Each end of a grab's hydraulic cylinder needs an eye, which makes 120 a year. The eye turns on a 40 mm pin in a hardened bush, 50 mm outside and 40 mm long, with a 4 mm wiper seal at each end, all pressed into the eye. The fork round it is 55 mm wide. The cylinder's end face stands 42 mm from the pin's centre and carries a centring peg 8 mm in diameter and 5 mm long; the barrel is 80 mm across and the rod 35 mm. On the side away from the cylinder, a flange lies 41 mm from the pin's centre. The cylinder pushes with 100 kN and pulls with 69 kN, in wet grit.

The flange 41 mm away limits the rim, so its radius is 36 mm and leaves 5 mm free. Beside the 50 mm bore 11 mm remains. Pulling, 69 kN over 2 × 11 × 50 mm² gives 63 MPa, which is easy for S355. Pushing goes straight through the 17 mm of metal between bore and foot.

The thickness is 50 mm: room for bush and seals, and 2.5 mm a side in the fork. From the rim the outline narrows to a flat foot of 52 × 50 mm, which leaves at least 7 mm of ledge round the 35 mm rod for its weld.

The eye is cut from plate. A hole of 8.2 mm, 5.5 mm deep, takes the peg and centres the eye for welding. The bush's bore is finished after welding, so that heat cannot pull it out of line.

The part in FreeCAD (millimetres):

```python
"""Cylinder eye."""

import FreeCAD as App
import Part
from FreeCAD import Vector
from math import acos, atan2, cos, hypot, sin

BUSH = 50
EYE_T = 50
EYE_R = 36
EYE_FOOT = 42
EYE_FOOT_Y = 26  # half the width of the foot
EYE_PEG = 8
EYE_PEG_L = 5

# where the flanks from the foot's corners touch the round
touch = atan2(EYE_FOOT_Y, EYE_FOOT) + acos(EYE_R / hypot(EYE_FOOT, EYE_FOOT_Y))
touch_x, touch_y = EYE_R * cos(touch), EYE_R * sin(touch)

bottom = -EYE_T / 2
eye_round = Part.Arc(
    Vector(touch_x, touch_y, bottom),
    Vector(-EYE_R, 0, bottom),
    Vector(touch_x, -touch_y, bottom),
).toShape()
foot = Part.makePolygon([
    Vector(touch_x, -touch_y, bottom),
    Vector(EYE_FOOT, -EYE_FOOT_Y, bottom),
    Vector(EYE_FOOT, EYE_FOOT_Y, bottom),
    Vector(touch_x, touch_y, bottom),
])
outline = Part.Wire([eye_round] + foot.Edges)
eye_blank = Part.Face(outline).extrude(Vector(0, 0, EYE_T))

bore = Part.makeCylinder(BUSH / 2, EYE_T, Vector(0, 0, bottom))

peg_hole = Part.makeCylinder(
    EYE_PEG / 2 + 0.1, EYE_PEG_L + 0.5, Vector(EYE_FOOT, 0, 0), Vector(-1, 0, 0)
)

result = eye_blank.cut(bore).cut(peg_hole)
Part.show(result)
```
